- Fixed to the feed lever of an ice shaver; it closes the motor's switch as the lever comes down.
- Datum (mm), lever fully down: pivot axis; x forward, y up, z from the lever's middle plane.
- Seat on the lever: flat, 8.5 from the axis, facing 305° from x, centred at z 14.5, with an M3 thread.
- Room along the axis: z 9 to 20.
- Switch: a hinged strip 3.6 wide, centred at z 16.7. It hinges at x −11.4, y −11.4 and stands upward, leaning 12.5° toward the pivot when free. It switches at 5° and bottoms at 2°.
- The switch must close when the lever is 43° above its lowest position and stay closed from there down. It must never be forced to its bottom.
- 30,000 a year, each worked many times a day in damp air.

The switch closes 43° before the lever stops, but its strip has only 3° between switching and bottoming. The part must therefore hold the strip still while the lever turns on, so it is a bow round the pivot axis, of 0.4 mm stainless spring steel 301, blanked and then formed.

It is 9 mm wide, which fits the 11 mm of room and covers the strip with margin at both sides. One M3 screw holds its flat root.

Free, the bow's outside has a radius of 10.6 mm about the pivot axis. Even unflexed it would hold the strip at 3°, so it can't force it to its bottom at 2°. Lever switches of this size give way at 1 to 2 N. Against that the bow (7.6 N/mm) flexes by 0.13 to 0.26 mm, and the strip stands at 3.6° to 4.2°, still closed. I estimate 90 MPa at 2 N, to be tested. The tip is curled inward, so that it slides on the strip and doesn't dig in.

The bow is 110° long, so that its tip meets the strip early enough. I estimate that the switch closes with the lever at 45° if it gives way at 1 N, and at 42° if it takes 2 N; the exact length is to be tested. A shorter bow of 0.3 mm steel, formed more open, could also close the switch near 43°, but it would have to flex by 1.2 mm over the rest of the travel. It would then push with about 4 N (3.2 N/mm) and force the strip to its bottom.

CAD program (OpenSCAD, mm):

```openscad
// Switch spring, drawn free. Its bow runs round the lever's pivot axis, 8.5 below the pad.

$fn = 96;

PAD_HALF = 3.3;
SPRING_T = 0.4;
SPRING_W = 9;
SPRING_ROOT = 5;
SPRING_HOLE = 3.2;
BOW_R = 10.6;  // outside
// inner radius, angle, flat after it; the first bend and its flat put the bow's centre on the pivot axis
SPRING_BENDS = [[2.3, 46, 1], [BOW_R - SPRING_T, 110, 0.5], [1.2, 65, 1.5]];

eps = 0.01;

// The point of a clockwise bend where the strip runs at this heading.
function bend_point(centre, radius, heading) =
    centre + radius * [-sin(heading), cos(heading)];

// One face of the strip from the root to the tip, t out from the inner face.
function strip_face(t, i = 0, start = [SPRING_ROOT, 0], heading = 0) =
    i == len(SPRING_BENDS)
        ? [bend_point(start, t, heading)]
        : let (
            radius = SPRING_BENDS[i][0],
            angle = SPRING_BENDS[i][1],
            length = SPRING_BENDS[i][2],
            centre = bend_point(start, -radius, heading),
            end = heading - angle,
            steps = ceil($fn * angle / 360),
            next = bend_point(centre, radius, end) + length * [cos(end), sin(end)]
        )
        concat(
            [for (s = [0:steps]) bend_point(centre, radius + t, heading - angle * s / steps)],
            strip_face(t, i + 1, next, end)
        );

// z = 0 on the pad, the origin in the screw's hole
module profile() {
    inner = strip_face(0);
    outer = strip_face(SPRING_T);

    // round the tip and back along the outer face
    polygon(concat(
        [[-PAD_HALF, 0]],
        inner,
        [for (i = [len(outer) - 1:-1:0]) outer[i]],
        [[-PAD_HALF, SPRING_T]]
    ));
}

module spring() {
    difference() {
        rotate([90, 0, 0])
            linear_extrude(SPRING_W, center = true)
                profile();
        translate([0, 0, -eps])
            cylinder(d = SPRING_HOLE, h = SPRING_T + 2 * eps);
    }
}

spring();
```
